A cold food well is let into the steel deck of a buffet cart. Design the rim piece for its two short ends (1,000 a year), which keeps the cold off the deck.

Take the ledge at the well's bottom edge as z 0. The well is 1,312 x 536 mm inside the rim. The deck's top is at z 55, and its opening is cut 2.5 mm outside the well's edge. Foam is poured behind the rim, up to the deck. Along the long sides the rim continues, and must join without a step.

Loose covers lie over the well. Their end pieces cross the rim's long sides at z 61.5. Tabs on them hang 3 mm inside the well's edge and reach down to z 55; the rim must stop them sideways, with at least 5 mm of overlap. Outside the well, keep within 40 mm of its edge at the short ends. Along the long sides, the covers' end pieces stand on the deck from 19 mm outside the edge.

Food and water splash it, and it is wiped daily.

PVC conducts far less heat than steel, and an extrusion gives the same section all round the well. Sawn 45 degree mitres join it to the long sides; the piece is 536 mm long at the well's edge.

An upright leg, 2 mm thick, stands on the ledge and rises to z 61. It fills the deck's opening with 0.5 mm to spare and holds back the foam. Standing 6 mm above the deck, it catches the covers' tabs over 6 mm. At the same height, the long sides stay 0.5 mm below the covers' end pieces.

At the top the section turns outward 18 mm, which leaves 1 mm to the covers' feet along the long sides, and ends in a lip that rests on the deck. This hides the cut edge of the opening. Between leg and lip the top stands 4 mm off the deck, so only the narrow lip touches it. The foam holds the piece.

Under a dry lip and through mitres that are only butted, food and water would creep into the hollow behind the lip, 14 mm wide and 4 mm high, where no cloth reaches. So the rim is set in a 2 mm bead of food-grade silicone under the whole lip, with a coat of it on the mitred faces, before the foam is poured. It is pressed down until the leg stands on the ledge; this squeezes the bead to a film, so the rim keeps its height, and what comes out is wiped flush. The hollow runs on round the corners, so the designer of the long sides is asked for the same 2 mm bead under their lips, wiped flush so that the covers' feet stay clear.

The model, in CadQuery:

```python
"""Short collar."""

import cadquery as cq

SKIRT = 55
WELL_W = 536
COLLAR_T = 2
COLLAR_W = 18
COLLAR_H = 6

COLLAR = [(0, 0), (COLLAR_T, 0), (COLLAR_T, SKIRT + COLLAR_H - COLLAR_T), (COLLAR_W - COLLAR_T, SKIRT + COLLAR_H - COLLAR_T), (COLLAR_W - COLLAR_T, SKIRT),
          (COLLAR_W, SKIRT), (COLLAR_W, SKIRT + COLLAR_H), (0, SKIRT + COLLAR_H)]  # the lip is bedded in silicone, and the mitres are coated with it
length = WELL_W

mitre = (
    cq.Workplane("XY")
    .polyline([(30 - length / 2, -30), (length / 2 - 30, -30), (length / 2 + 30, 30), (-30 - length / 2, 30)])
    .close()
    .extrude(99, both=True)
)

result = (
    cq.Workplane("YZ")
    .polyline(COLLAR)
    .close()
    .extrude(length / 2 + 30, both=True)
    .intersect(mitre)
)
```
